Between the end of a stator's iron and its coils goes an insulating frame. The same part serves both ends: 40,000 a year. Heights are from the iron, radii from the axis, 90° is up.

- Iron: nine teeth 7.5 mm wide, one at 90°; slots reach 35 mm out beside them; bore 36.6 mm.
- Coils: wound round the teeth under tension, radius 21.5 to 34.2. Their heads rise to 6.2 mm inside and 10.8 mm outside.
- Slot liners stand 3.5 mm out of the iron beside each tooth and must not fold.
- The rotor, 35.6 mm across, turns inside.
- At one end a 76 mm ring board rests above the coils.
- A 3.9 mm lead sleeve leaves the iron at radius 38.7, 90°.
- A 3 × 4 × 10 mm temperature sensor must touch the back of the coil at 210°.

Free radius is 41.5 mm at the iron, narrowing to 40.6 mm at a height of 12.5 mm, and 43.5 mm over the sleeve. The winding is class F.

Class F heat and winding tension call for a stiff, heat-proof plastic, so I mould it in PPS-GF40. The mould parts at the face on the iron, and the walls have 0.8° of draft.

A 2 mm plate covers the teeth and the yoke's inner edge and leaves the slots open. Round it stands a nine-sided wall, about 1.4 mm thick at its foot, that holds the coils from outside. It is 12.5 mm high, so the board rests 1.7 mm above the highest turns.

At each tooth's inner end a cheek rises to 7.5 mm. The coil there reaches 6.2 mm, so no turn can slip toward the rotor. Two ribs on each tooth end at 3.5 mm, level with the liners. They back the liners' ends and carry the turns over them.

An eye at the top holds the lead sleeve. A pocket in the wall at 210°, open toward the coil, keeps the sensor against it; at the other end it stays empty.

CAD program (CadQuery, mm):

```python
"""End insulator."""

from math import cos, radians, sin, tan
import cadquery as cq

DRAFT_LONG = 0.8
DRAFT = 1.5
ROTOR_D = 35
BAND = 0.3
AIR_GAP = 0.5
TEETH = 9
TOOTH_WIDTH = 7.5
SLOT_OPENING, SHOE_R, YOKE_R, SLOT_CORNER = 2.2, 20.3, 35, 0.8
CHANNEL_D = 4
CHANNEL_R = 38.7
LINER_OVER = 3.5  # the liners stand so far beyond the iron: the winding's creepage path
INSULATOR_PLATE, INSULATOR_WALL, INSULATOR_HEIGHT = 2, 1.5, 12.5
COIL_FROM = 21.5
COIL_TO = 34.2
SENSOR, SENSOR_ANGLE = (3, 4, 10), 210  # it lies on the back of one coil's head
SENSOR_R = COIL_TO + SENSOR[0] / 2
BORE_D = ROTOR_D + 2 * (BAND + AIR_GAP)
HALF_PITCH = 180 / TEETH
TOOTH_ANGLES = [90 + 2 * HALF_PITCH * (k - 1) for k in range(TEETH)]
SLOT_ANGLES = [a + HALF_PITCH for a in TOOTH_ANGLES]


def polar(r, angle, aside=0):
    a = radians(angle)
    return (r * cos(a) - aside * sin(a), r * sin(a) + aside * cos(a))


def slope(length, angle):
    return length * tan(radians(angle))


def turned(body, angle):
    return body.rotate((0, 0, 0), (0, 0, 1), angle)


def yoke_corners(flat_r):
    """A polygon with a flat behind each tooth and a corner behind each slot."""
    return [polar(flat_r / cos(radians(HALF_PITCH)), a) for a in SLOT_ANGLES]


def slot_corners():
    """One slot, about +x, from its opening round to its opening."""
    flank = slope(SHOE_R, HALF_PITCH) - TOOTH_WIDTH / 2 / cos(radians(HALF_PITCH))
    side = [(BORE_D / 2 - 1, -SLOT_OPENING / 2), (SHOE_R, -SLOT_OPENING / 2), (SHOE_R, -flank),
            polar(YOKE_R, -HALF_PITCH, TOOTH_WIDTH / 2)]
    return [*side, (YOKE_R / cos(radians(HALF_PITCH)), 0), *[(x, -y) for x, y in side[::-1]]]


insulator = (
    cq.Workplane("XY")
    .polyline(yoke_corners(YOKE_R + INSULATOR_WALL))
    .close()
    .extrude(INSULATOR_HEIGHT, taper=DRAFT_LONG)
)
# the hollows widen upwards and keep sharp corners
widening = slope(INSULATOR_HEIGHT, DRAFT_LONG)
inside = (
    cq.Workplane("XY", origin=(0, 0, INSULATOR_PLATE))
    .polyline(yoke_corners(YOKE_R + 0.1))
    .close()
    .workplane(offset=INSULATOR_HEIGHT)
    .polyline(yoke_corners(YOKE_R + 0.1 + widening))
    .close()
    .loft(ruled=True)
)
insulator = insulator.cut(inside)

slot = (
    cq.Workplane("XY")
    .polyline(slot_corners())
    .close()
    .extrude(INSULATOR_PLATE)
    .edges("|Z")
    .filter(lambda e: e.Center().x > SHOE_R + 1)
    .fillet(SLOT_CORNER)
    .edges("|Z")
    .filter(lambda e: abs(e.Center().x - SHOE_R) < 0.01)
    .fillet(0.3)
)
insulator = insulator.cut(cq.Workplane("XY").circle(BORE_D / 2 + 0.3).extrude(INSULATOR_PLATE))
for angle in SLOT_ANGLES:
    insulator = insulator.cut(turned(slot, angle))

# an eye holds the lead sleeve
eye = (
    cq.Workplane("XY", origin=(0, CHANNEL_R, 0))
    .circle(CHANNEL_D / 2 + INSULATOR_WALL)
    .circle(CHANNEL_D / 2)
    .extrude(INSULATOR_PLATE)
)
insulator = insulator.union(eye)

# a cheek on each tooth keeps the coil from the rotor
cheek = (
    cq.Workplane("XY", origin=(COIL_FROM - 1, 0, INSULATOR_PLATE))
    .placeSketch(cq.Sketch().rect(INSULATOR_WALL, TOOTH_WIDTH - 0.5).vertices().fillet(0.5))
    .extrude(LINER_OVER + 2, taper=DRAFT)
)
# two ribs on each tooth back the liners' ends and carry the turns over them
rib_y = (TOOTH_WIDTH - INSULATOR_WALL - 0.1) / 2
ribs = (
    cq.Workplane("XY", origin=((COIL_FROM + YOKE_R) / 2, 0, INSULATOR_PLATE))
    .pushPoints([(0, -rib_y), (0, rib_y)])
    .rect(YOKE_R - COIL_FROM + 1.5, INSULATOR_WALL)
    .extrude(LINER_OVER - INSULATOR_PLATE)
)
tooth = cheek.union(ribs)
for angle in TOOTH_ANGLES:
    insulator = insulator.union(turned(tooth, angle))

# a pocket in the wall holds the temperature sensor on its coil
holder = (
    cq.Workplane("XY", origin=(SENSOR_R + 1.5, 0, 0))
    .placeSketch(
        cq.Sketch().rect(SENSOR[0] + 0.5, SENSOR[1] + 2 * INSULATOR_WALL + 0.4).vertices().fillet(0.8)
    )
    .extrude(INSULATOR_HEIGHT, taper=DRAFT_LONG)
)
pocket = (
    cq.Workplane("XY", origin=(SENSOR_R, 0, INSULATOR_PLATE))
    .rect(SENSOR[0] + 0.1, SENSOR[1] + 0.1)
    .workplane(offset=INSULATOR_HEIGHT)
    .rect(SENSOR[0] + 0.1 + 2 * widening, SENSOR[1] + 0.1 + 2 * widening)
    .loft(ruled=True)
)
insulator = insulator.union(turned(holder, SENSOR_ANGLE)).cut(turned(pocket, SENSOR_ANGLE))

result = insulator
```
